Connects a robot's waist reducer, deep in the base, to the turning shoulder above. All heights are in mm from the reducer's output face, on the waist axis.

- Below: reducer hub Ø85, eight M8 and two Ø6 dowels on Ø66.
- Above: the shoulder's underside at 131, with a Ø200 centring bore 2 deep. The bore's floor, at 133, has eight M6 threads on Ø184, at ±14° and ±42° from front and rear.
- A lip seal for Ø200, in the base, between 122 and 129.
- A stop block under the top joint, in front: two Ø6 dowels 91.5 forward and 10 to each side.
- A cable bundle rises on the axis in a sleeve of Ø34, then swings out towards one side. The sleeve hangs in the column by a Ø50 flange, with four M3 screws from above on Ø43.
- Room: Ø146 up to 70, Ø160 up to 107.
- Load at peak: 580 N·m of tilt, 395 N·m of torque.
- Yearly need: 1,000.

A narrow foot, a wide top and a hollow middle would waste most of a solid billet. I cast the column in A356, flange down, then turn both ends and drill it.

The neck is about Ø100 with a 6 mm wall, well inside the room given. At its foot, about Ø97 over Ø84, tilt gives 580,000 × 48.5 / 1,900,000 = 15 MPa, so stiffness and castability set the wall, not strength. Above the neck it opens as a cone, which lets the cables swing out.

The top flange is 12 mm thick and does two jobs with one turned rim of Ø199.88. Its upper 2 mm centre the shoulder, and the seal runs lower down. Bare aluminium would wear under the lip, so that track is nickel plated. A lead-in at the lower edge spares the lip at assembly.

The floor is 10 mm thick under the M8 heads and bored Ø34 for the sleeve.

CAD program (CadQuery, mm):

```python
"""J1 column. Z = 0 is the underside of the robot's base, 91 mm below the reducer's output face; X points forward."""

import math
import cadquery as cq

STOCK = 2
BLEND = 3
LEAD = 0.5
CLEAR = {3: 3.4, 4: 4.5, 5: 5.5, 6: 6.6, 8: 9}


def ring(pcd, count, phase=0.5):
    """Evenly spaced spots on a circle; phase is the first one's part of a step."""
    turns = [2 * math.pi * (k + phase) / count for k in range(count)]
    return [(pcd / 2 * math.cos(t), pcd / 2 * math.sin(t)) for t in turns]


# J1 reducer
HUB, HUB_PCD, HUB_SCREW, HUB_SCREWS, HUB_DOWEL, REDUCER_BACK = 85, 66, 8, 8, 6, 35

DECK = (46, 56)  # underside and top of the seat of the J1 reducer
J1_FACE = DECK[1] + REDUCER_BACK
COLUMN_D, COLUMN_FLANGE, COLUMN_NECK, COLUMN_FLOOR = 200, (212, 224), 50, 10
COLUMN_PCD = 184
COLUMN_SHOULDER = 170
COLUMN_PLAY = 0.12
COLUMN_SCREWS = [(side * COLUMN_PCD / 2 * math.cos(math.radians(a)), COLUMN_PCD / 2 * math.sin(math.radians(a)))
                 for side in (1, -1) for a in (-42, -14, 14, 42)]
STOP_DOWELS, SEAL_LEAD = [(91.5, -10), (91.5, 10)], (1, 2.5)  # the seal track's lead-in: radial and axial
SLEEVE_D, SLEEVE_PCD, SLEEVE_SCREW = 34, 43, 3


def revolved(profile):
    """A profile of (radius, z) revolved about Z."""
    return cq.Workplane("XZ").polyline(profile).close().revolve(360, (0, 0, 0), (0, 1, 0))


def drilled(d, start, end, spots=((0, 0),)):
    """Round cutters between two heights."""
    return cq.Workplane("XY", origin=(0, 0, start)).pushPoints(spots).circle(d / 2).extrude(end - start)


def bored(d, start, end):
    """An H7 seat with a lead-in, open downward."""
    r = d / 2
    return revolved([(0, start - LEAD), (r + 2 * LEAD, start - LEAD), (r, start + LEAD), (r, end), (0, end)])


foot, rim, (under, top) = J1_FACE - 2, (COLUMN_D - COLUMN_PLAY) / 2, COLUMN_FLANGE
floor = J1_FACE + COLUMN_FLOOR

low = foot - STOCK
skin = (
    revolved([(0, low), (COLUMN_NECK - 2, low), (COLUMN_NECK, 160), (82, under - STOCK), (COLUMN_D / 2 + STOCK, under - STOCK),
              (COLUMN_D / 2 + STOCK + 0.5, top + STOCK), (0, top + STOCK)])
    .edges("%CIRCLE")
    .filter(lambda e: round(e.radius(), 3) in (COLUMN_NECK, 82))
    .fillet(BLEND)
)

room = (
    revolved([(0, floor + STOCK), (COLUMN_NECK - 8, floor + STOCK), (COLUMN_NECK - 6, 162), (76, under), (78, top + STOCK),
              (0, top + STOCK)])
    .edges("%CIRCLE")
    .filter(lambda e: round(e.radius(), 3) in (COLUMN_NECK - 8, 76))
    .fillet(2)
)

turned = revolved([(0, foot), (COLUMN_SHOULDER / 2, foot), (COLUMN_SHOULDER / 2, under), (rim - SEAL_LEAD[0], under),
                   (rim, under + SEAL_LEAD[1]), (rim, top), (0, top)])

result = (
    skin.cut(room)
    .intersect(turned)
    # reducer pilot
    .cut(bored(HUB, foot, J1_FACE))
    # sleeve seat
    .cut(bored(SLEEVE_D, J1_FACE, floor + STOCK))
    # face under the hub screws
    .cut(drilled(82, floor, floor + STOCK + LEAD))
    # flange screws
    .cut(drilled(CLEAR[6], under - 1, top + LEAD, COLUMN_SCREWS))
    # stop dowels
    .cut(drilled(6, under - 1, top + LEAD, STOP_DOWELS))
    # hub screws
    .cut(drilled(CLEAR[HUB_SCREW], J1_FACE - LEAD, floor + 1, ring(HUB_PCD, HUB_SCREWS)))
    # hub dowels
    .cut(drilled(HUB_DOWEL, J1_FACE - LEAD, floor + 1, ring(HUB_PCD, 2, 0)))
    # sleeve
    .cut(drilled(SLEEVE_SCREW, J1_FACE - LEAD, floor + 1, ring(SLEEVE_PCD, 4)))
)
```
